- Four motor wires leave a stepper motor through a slot in its aluminium rear cap. This part holds them there and keeps the slot's edge off their insulation.
- Slot: 5.9 × 14 mm at the outer face, corners 1.5 mm, widening inward by 3° a side. The cap's floor is 2 mm thick there. The slot's middle is 21.4 mm from the motor's axis, its long side across the radius.
- Inside, the floor is flat for only about 4.5 mm along the radius, between two fillets. A circuit board lies 1.7 mm from it.
- Wires: 1.3 mm over the insulation, in a row at 2.5 mm pitch.
- A pull on the wires from outside must not draw the part out.
- The winding beside it can reach 125 °C.
- 5,000 a year.

Silicone stands the 125 °C and is soft enough to seal by squeeze alone. The neck follows the slot's taper but is 0.2 mm larger all round, so pressing it in from the motor's side closes the four 1.3 mm holes on their wires. A 0.4 mm chamfer starts it.

The taper already resists an outward pull, and a flange inside backs it up. The flange is 17 mm long, so it catches the floor beyond both ends of the slot. It is only 4 mm wide, narrower than the neck, because the fillets on either side would lift anything wider. At 1.2 mm thick it stays 0.5 mm off the circuit board.

The part is pressed in a two-plate mould that parts at the flange, with four pins for the wires.

The model, in CadQuery:

```python
"""Lead grommet. Squeezed in the rear cap's slot, it grips the phase lead; its flange takes a pull. z = 0 lies on the cap's floor."""

import math
import cadquery as cq

CAP_L = 11
CORE_DRAFT = 3
LEAD_IN = 0.4
REAR_ROOM_H = 9
LEAD_SLOT_W, LEAD_SLOT_L, LEAD_SLOT_R = 5.9, 14, 1.5  # the plug on the wires' end passes through the slot before the grommet is pressed in
GROMMET_SQUEEZE, GROMMET_FLANGE_W, GROMMET_FLANGE_L, GROMMET_FLANGE_T = 0.2, 4, 17, 1.2
PHASE_WIRE_D = 1.3
SHOE = 18.6
YOKE = 24.2
COIL_R = (SHOE + YOKE) / 2
PHASE_PITCH = 2.5


def rounded_rect(width, length, radius):
    return cq.Sketch().rect(width, length).vertices().fillet(radius)


def lead_slot_outline(grown=0):
    return rounded_rect(LEAD_SLOT_W + 2 * grown, LEAD_SLOT_L + 2 * grown, LEAD_SLOT_R + grown)


length = CAP_L - REAR_ROOM_H
# the squeeze is measured at the top; the draft widens the plug towards the floor
floor_grown = GROMMET_SQUEEZE + length * math.tan(math.radians(CORE_DRAFT))

flange = (
    cq.Workplane("XY", origin=(-COIL_R, 0, 0))
    .placeSketch(rounded_rect(GROMMET_FLANGE_W, GROMMET_FLANGE_L, 1))
    .extrude(-GROMMET_FLANGE_T)
)

grommet = (
    cq.Workplane("XY", origin=(-COIL_R, 0, 0))
    .placeSketch(lead_slot_outline(floor_grown))
    .extrude(length, taper=CORE_DRAFT)
    .faces(">Z")
    .edges()
    .chamfer(LEAD_IN)
    .union(flange)
    .faces(">Z")
    .workplane(origin=(-COIL_R, 0, 0))
    .rarray(1, PHASE_PITCH, 1, 4)
    .hole(PHASE_WIRE_D)
)

result = grommet
```
